- Carries a track's idler on a fork and slides lengthwise to set the tension. Datum: its own axis, midway between its two guides, at the middle setting.
- The guides are 15 mm plates centred at -89.5 and +89.5 mm, with 61.5 mm square windows.
- The fork's S355 plate is fixed to the rear end at +158 mm.
- A loose nut plate for the tension screw sits at -150 mm: 60 mm wide, 40 mm high, 25 mm thick. It must float 3 mm up and down, with 0.5 mm of end play.
- Travel is -45 to +35 mm. It is limited by M10 screws with 16 mm heads on the outboard side, which meet the guides' inner faces.
- Worst load: 37 kN forward and 15 kN down at the idler's axis, which is 293 mm behind the datum at the middle setting and 10 mm above it. It comes only after a spring has given way by 30 mm, so with the slide at +5 mm at most. The nut plate takes 30.5 kN.
- Greased, but open to mud at the rear. 300 a year.

Bending at the rear guide decides the section. With the slide at +5 mm, 15 kN acts 208 mm behind that guide; the forward pull above the axis takes a little off, which leaves 2.8 kN m. A 60 x 60 x 6 mm tube then sees about 170 MPa with the thrust included. Stock S355 tube carries that and welds to the fork.

It is sawn to 332 mm. Fully out, its front end still stands 42 mm ahead of the front guide.

The nut plate's pocket is milled through both side walls, 46 mm high and 25.5 mm long, 11 mm from the front end. Corner reliefs of 6 mm let the square plate seat. Its thrust presses on the two walls with about 75 MPa.

Two M10 threads in the outboard wall, at -29 and +39 mm, put the stop screws' heads against the guides at each end of the travel.

CAD program (OpenSCAD, mm):

```openscad
// Slide tube, along z toward the rear, with x outboard.
//
// z = 0 is the tube's own middle; the brief's datum lies at z = +8.

$fn = 96;

IDLER_Y = 1955;
REAR_Y = 1662;
TAKE_UP = [-45, 35];
SLIDE = 60;
SLIDE_WALL = 6;
SLIDE_R = 9;
SLIDE_L = 332;
GUIDE_PLATE_GAP = 164;
NUT_PLATE_H = 40;
NUT_PLATE_T = 25;
NUT_FLOAT = 3;
NUT_END_PLAY = 0.5;
POCKET_LIP = 11;
POCKET_RELIEF_D = 6;
POCKET_H = NUT_PLATE_H + 2 * NUT_FLOAT;
POCKET_L = NUT_PLATE_T + NUT_END_PLAY;
POCKET_Z = POCKET_LIP + (POCKET_L - SLIDE_L) / 2;  // from the slide tube's middle
STOP_SCREW = 10;
STOP_HEAD_D = 16;
FORK_DEPTH = 115;
FORK_PLATE_T = 20;
SLIDE_END_Y = IDLER_Y - FORK_DEPTH - FORK_PLATE_T;
SLIDE_Y = SLIDE_END_Y - SLIDE_L / 2;
STOP_YS = [for (i = [0, 1])
    REAR_Y + [-1, 1][i] * (GUIDE_PLATE_GAP - STOP_HEAD_D) / 2 - TAKE_UP[i]];  // each meets a guide plate

module rounded_rectangle(width, height, radius) {
    offset(r = radius)
        square([width - 2 * radius, height - 2 * radius], center = true);
}

// Along z, about its middle.
module box_tube(width, height, wall, radius, length) {
    linear_extrude(height = length, center = true)
        difference() {
            rounded_rectangle(width, height, radius);
            rounded_rectangle(width - 2 * wall, height - 2 * wall, radius - wall);
        }
}

module pocket_profile() {
    square([POCKET_H, POCKET_L], center = true);
    for (x = [-1, 1], y = [-1, 1])
        translate([x * (POCKET_H - POCKET_RELIEF_D) / 2, y * POCKET_L / 2])
            circle(d = POCKET_RELIEF_D);
}

difference() {
    box_tube(SLIDE, SLIDE, SLIDE_WALL, SLIDE_R, SLIDE_L);

    for (y = STOP_YS)
        translate([0, 0, y - SLIDE_Y])
            rotate([0, 90, 0])
                cylinder(d = STOP_SCREW, h = SLIDE);

    translate([0, 0, POCKET_Z])
        rotate([90, 0, 90])
            linear_extrude(height = 2 * SLIDE, center = true)
                pocket_profile();
}
```
